A fan shaft passes down through the insulated lid of an ammonia furnace. We need the lining of that passage. It keeps the gas out of the insulation and the insulation off the shaft.

The shaft is 39 in diameter here and turns at 1,430 rpm. The passage starts at the underside of the fan's seat and ends flush with the underside of the lid's hot floor, 304 lower. Both are stainless steel, and the joints must be gas-tight. Stiffening ribs in the lid end 60 from the shaft's axis, so everything must stay inside that radius.

The lower end works at up to 650 °C in ammonia, while the upper end is near water-cooled parts. It carries no load to speak of. Forty a year.

This is a length of standard pipe, 60.3 × 2.9, sawn square to 304. Nothing else is needed, since both ends are welded.

The bore is 54.5, which leaves 7.7 all round the 39 shaft. That covers weld distortion and a slightly bent or whirling shaft. The next smaller pipe, 48.3 × 2.6, would leave only 2. Outside, the pipe stays well within the 60 radius left by the ribs.

Stainless 310 suits the hot end: it resists ammonia at 650 °C and welds to the other stainless parts of the lid. The 2.9 wall is thick enough for a sound weld and still thin, so little heat climbs it to the fan.

The model, in FreeCAD:

```python
"""Shaft tube. z = 0 is its lower end, flush with the underside of the lid's hot floor; its top meets the fan's seat at z = 304."""

import FreeCAD as App
import Part
from FreeCAD import Vector

FLANGE_Z = 2305
LID_T = 25
DOME_H = 52
LID_Z = FLANGE_Z + LID_T
TOP_Z = LID_Z + DOME_H
PLUG_FLOOR_T = 4
PLUG_LAYERS = 6
PLUG_LAYER_T = 50
FAN_SEAT_T = 25
SHAFT_TUBE_D = 60.3
SHAFT_TUBE_WALL = 2.9
PLUG_Z = TOP_Z - FAN_SEAT_T - PLUG_LAYERS * PLUG_LAYER_T - PLUG_FLOOR_T


def ring(outside, inside, height):
    outer = Part.makeCylinder(outside / 2, height)
    inner = Part.makeCylinder(inside / 2, height)
    return outer.cut(inner)


r = SHAFT_TUBE_D / 2
wall = SHAFT_TUBE_WALL
height = TOP_Z - FAN_SEAT_T - PLUG_Z

result = ring(2 * r, 2 * (r - wall), height)
Part.show(result)
```
